Each side of a folding scooter's handlebar ends in a tube that the child holds by, and that pulls out for carrying; we need 120,000 a year. From the bar's middle, it plugs into a sleeve with a 22.4 mm bore that ends at 32 mm and has a 6 mm hole at 25 mm, and shares that sleeve with a second tube from the far side. A V-spring inside, made for a 22 mm tube with a 19 mm bore, has two 5 mm buttons 13 mm apart, the inner one to latch in the sleeve's hole and the outer one for the thumb; a foam grip covers 76 to 157 mm, a barbed plug closes the outer end, and a child may put the whole 200 N on one grip, at 116 mm, in any weather.

The sleeve and the spring settle the section: 22 mm outside with a 1.5 mm wall. I use stock 6061-T6 aluminium tube, since nothing is welded to it, and polish it; the bare alloy stands sweat and rain.

It runs from 1 mm to 157 mm. So 31 mm sits in the sleeve, and the two tubes can't meet in the middle and keep a latch from closing. Two 6 mm holes in one line, at 25 and 38 mm, let the buttons through with 0.5 mm of room all round. The second lies 6 mm outside the sleeve, where a thumb can reach it.

That outer hole is the weak section. With 200 N at 116 mm the moment there is 15.6 Nm, and if the load comes in line with the hole it gives about 45 MPa, far below the 240 or so at which the alloy yields. It needs only sawing, drilling and tumbling.

The model, in CadQuery:

```python
"""Grip tube."""

import cadquery as cq

HOLE_D = 6
GRIP_TUBE_D = 22
GRIP_X1 = 157
TUBE_WALL = 1.5
GRIP_TUBE_X0 = 1
LATCH_X = 25
PRESS_X = 38


def tube(d, wall, z0, z1):
    return (
        cq.Workplane("XY")
        .workplane(offset=z0)
        .circle(d / 2)
        .circle(d / 2 - wall)
        .extrude(z1 - z0)
    )


holes = (
    cq.Workplane("YZ")
    .pushPoints([(0, LATCH_X), (0, PRESS_X)])
    .circle(HOLE_D / 2)
    .extrude(GRIP_TUBE_D)
)

grip = tube(GRIP_TUBE_D, TUBE_WALL, GRIP_TUBE_X0, GRIP_X1).cut(holes)

result = grip
```
